Two rocking arms share one ground cross shaft, 16 mm in diameter, under a transport vehicle. Something must keep them apart.

- At each arm's inner side sits a hardened thrust washer, bore 16.1, outside 29 mm. The facing sides of the two washers are to be 303.6 mm apart.
- The whole stack on the shaft has 0.8 mm of end play.
- Side push from the wheels: up to 240 N along the shaft.
- The arms rock 3° each way; the part itself need not turn.
- It is slid onto the bare shaft before the arms, and the shaft's surface must not be marked.
- Indoors, some damp. One per vehicle, 100 vehicles a year.

Collars with set screws would mark the ground shaft, and clamped ones need setting. A loose tube between the washers sets the distance by its length alone.

Drawn 6061 tube of 20 × 1.5 mm is a stock size. Its 17 mm bore slips over the 16 mm shaft with 0.5 mm all round, and its end face, from 17 to 20 mm, lies wholly on the washer. The section is 87 mm², so 240 N gives under 3 MPa, and the shaft inside keeps the tube from buckling.

It is sawn to 303.6 mm and has no other feature. The 0.8 mm of end play in the stack takes up the saw's scatter, so the ends need no facing. They are deburred inside and out: a burr in the bore would rub on the ground shaft, and one on the end face would tilt the washer.

The part in build123d (millimetres):

```python
"""Pivot spacer."""

from build123d import *

GEARBOX_Y = 170
ARM_T = 8
ARM_Y = GEARBOX_Y - ARM_T  # its inner face
PIVOT_PLAY = 0.2
BUSH_FLANGE_T = 1
THRUST_T = 1
SPACER_D = 20
SPACER_WALL = 1.5
HOUSING_FLANGE_T = 8
SPACER_L = 2 * (ARM_Y - HOUSING_FLANGE_T - BUSH_FLANGE_T - PIVOT_PLAY - THRUST_T)
outside = SPACER_D
bore = SPACER_D - 2 * SPACER_WALL
length = SPACER_L

with BuildPart() as pipe:
    with BuildSketch():
        Circle(outside / 2)
        Circle(bore / 2, mode=Mode.SUBTRACT)
    extrude(amount=length)

result = pipe.part
```
